Inside a 3 kW induction heater, 16 A at 1 MHz has to climb from the power board to copper straps above it. Each machine has two such links, 40 mm apart, so we need 400 a year.

Take the board's upper face as zero. The board is 1.6 mm thick and has a 4.3 mm hole on the link's axis, with a bare copper pad round it. The strap's underside is at 41.92 mm; it is 1.52 mm thick, silver plated, with a 4.5 mm hole on the same axis. For repair the strap must come off while the link stays on the board.

One of the two links also runs through a current sensor. The sensor's insulating bush stands on the board, 20 mm high, with a bore of 8.2 mm.

The link carries no load beyond the strap's own weight and the tightening of its joints. It stands in dry, moving air, and its field would heat magnetic metal.

At 1 MHz current keeps to the skin, in brass about 0.13 mm deep, so the link's circumference counts and not its section. An 8 mm round post is as thick as the sensor's bush allows, with 0.1 mm to spare all round.

It is turned from brass CW617N, which is non-magnetic and takes threads well. The skin has π x 8 x 0.133 = 3.3 mm², hence 7e-8 x 0.042 / 3.3e-6 = 0.9 milliohm, and 16² x 0.0009 = 0.23 W. The moving air carries that off, so copper would gain little.

The length is 41.92 mm, the distance from board to strap, so that tightening does not bend either. Each end has its own blind M4 thread, 10 mm deep. The strap can thus be taken off while the post stays on the board.

The flat ends carry the current. With a 0.3 mm chamfer, about 27 mm² bears on the strap.

CAD program (build123d, mm):

```python
"""Output post."""

from build123d import *

M4_DEEP = 10
TURNED_EDGE = 0.3
T = 1.52  # all sheet, the straps' too
BOARD_T = 1.6
FOOT_H = 12
POST_L = 12  # the standoffs under the cabinet's deck, not this post
DECK_Z = FOOT_H + T + POST_L
COLD_T = 20
INVERTER_UP = 10
OUTPUT_POST_D = 8
BLOCKING_CAP_H = 40
PILLAR_H = 32
STRAP_Z = DECK_Z + PILLAR_H + T + BLOCKING_CAP_H
OUTPUT_POST_H = STRAP_Z - (DECK_Z + COLD_T + INVERTER_UP + BOARD_T)
UP = (Align.CENTER, Align.CENTER, Align.MIN)
Z = Vector(0, 0, 1)


def rod(d, length, at, along):
    return Solid.make_cylinder(d / 2, length, Plane(at, z_dir=along))


def drilled(d, deep, at, along):
    """A hole of a 118 degree drill."""
    point = Solid.make_cone(d / 2, 0, 0.3 * d, Plane(Vector(at) + Vector(along).normalized() * deep, z_dir=along))
    return rod(d, deep, at, along).fuse(point)


def tapped(d, deep, at, along):
    """A blind coarse thread, with its tap drill three pitches deeper."""
    pitch = {3: 0.5, 4: 0.7}[d]
    return rod(d, deep, at, along).fuse(drilled(d - pitch, deep + 3 * pitch, at, along))


with BuildPart() as post:
    Cylinder(OUTPUT_POST_D / 2, OUTPUT_POST_H, align=UP)
    chamfer(post.edges().filter_by(GeomType.CIRCLE), TURNED_EDGE)
    add([tapped(4, M4_DEEP, (0, 0, 0), Z), tapped(4, M4_DEEP, (0, 0, OUTPUT_POST_H), -Z)], mode=Mode.SUBTRACT)

result = post.part
```
